A tape library robot slides along a steel floor, and this strip steers it and holds it down. Take the floor as z = 0 and the robot's turning axis at home as y = 0; the strip lies along x = 0.

The sled's underside is at z = 4. Its six claws, 10 mm long, stand in pairs at y = -52, 52 and 98 and travel 400 mm toward +y. Their feet fill z 0.4 to 1.9 from 5 mm either side of the centre line outward, and their inner walls stand 7.1 mm from it. One claw may pull up with 65 N.

Shoulder screws hold the strip: shoulder 3.5 x 1.6, head 5.5 x 1.5, bright. Two sensors on the sled, at y = 64 and 77.75 at home, read the heads as marks. They want one every 27.5 mm, and both may see one only at home. The room varies from 10 to 35 °C. We need 2,000 a year.

The claws need a lip to hook under, so the section is a T: a head 14 wide from z = 2 to 3.6 on a 9 mm stem. That leaves 0.1 to the claws in height and at each side. At 65 N the lip sees 65 x 1.5 / (10 x 1.6² / 6) = 23 MPa, which acetal bears, and acetal slides well on the aluminium claws.

Moulding forms the strip with all 21 counterbored holes in one shot. It runs from y = -60 to 506, just past the claws at both ends of travel.

The screws stand 27.5 apart, except for one gap of 13.75 between y = 64 and 77.75. Only at home do both sensors find a head. The heads end 0.5 below the top.

Acetal grows about 0.4 mm more than steel over half this length in 15 °C. So only the hole at y = 215 is round; the others are slots with 3 mm of slide.

The model, in CadQuery:

```python
"""Guide strip."""

import cadquery as cq

WALL = 2
TRACK_H = 3.6
STRIP_W, STRIP_STEM, STRIP_LIP_Z, STRIP_Y = 14, 9, 2, (-60, 506)
STRIP_PITCH, STRIP_MARK_N, STRIP_FRONT_N = 27.5, 16, 5
FIXING_D = 6
FIXING_HOLE = 3.6
FIXING_Z = 1.6
FIXING_SLIDE = 3
SLED_SENSORS = [(0, 64 + k * STRIP_PITCH / 2) for k in range(2)]

STRIP_SCREWS = [
    *((0, SLED_SENSORS[0][1] - k * STRIP_PITCH) for k in reversed(range(STRIP_FRONT_N))),
    *((0, SLED_SENSORS[1][1] + k * STRIP_PITCH) for k in range(STRIP_MARK_N)),
]


def fixings(places, d, start, end):
    """The middle one is round and places the moulding; the others are slots, in which it grows and shrinks on the steel floor."""
    middle = len(places) // 2
    return (
        cq.Workplane("XY", origin=(0, 0, start))
        .pushPoints([places[middle]])
        .circle(d / 2)
        .pushPoints(places[:middle] + places[middle + 1:])
        .slot2D(FIXING_SLIDE + d, d, 90)
        .extrude(end - start)
    )


lip = (
    cq.Workplane("XY", origin=(0, STRIP_Y[0], STRIP_LIP_Z))
    .box(STRIP_W, STRIP_Y[1] - STRIP_Y[0], TRACK_H - STRIP_LIP_Z, centered=(True, False, False))
    .edges("|Z")
    .fillet(3)
)
stem = cq.Workplane("XY", origin=(0, STRIP_Y[0] + WALL, 0)).box(
    STRIP_STEM, STRIP_Y[1] - STRIP_Y[0] - 2 * WALL, STRIP_LIP_Z, centered=(True, False, False)
)

strip = (
    lip.union(stem)
    .cut(fixings(STRIP_SCREWS, FIXING_D, FIXING_Z, TRACK_H))
    .cut(fixings(STRIP_SCREWS, FIXING_HOLE, 0, FIXING_Z))
)

result = strip
```
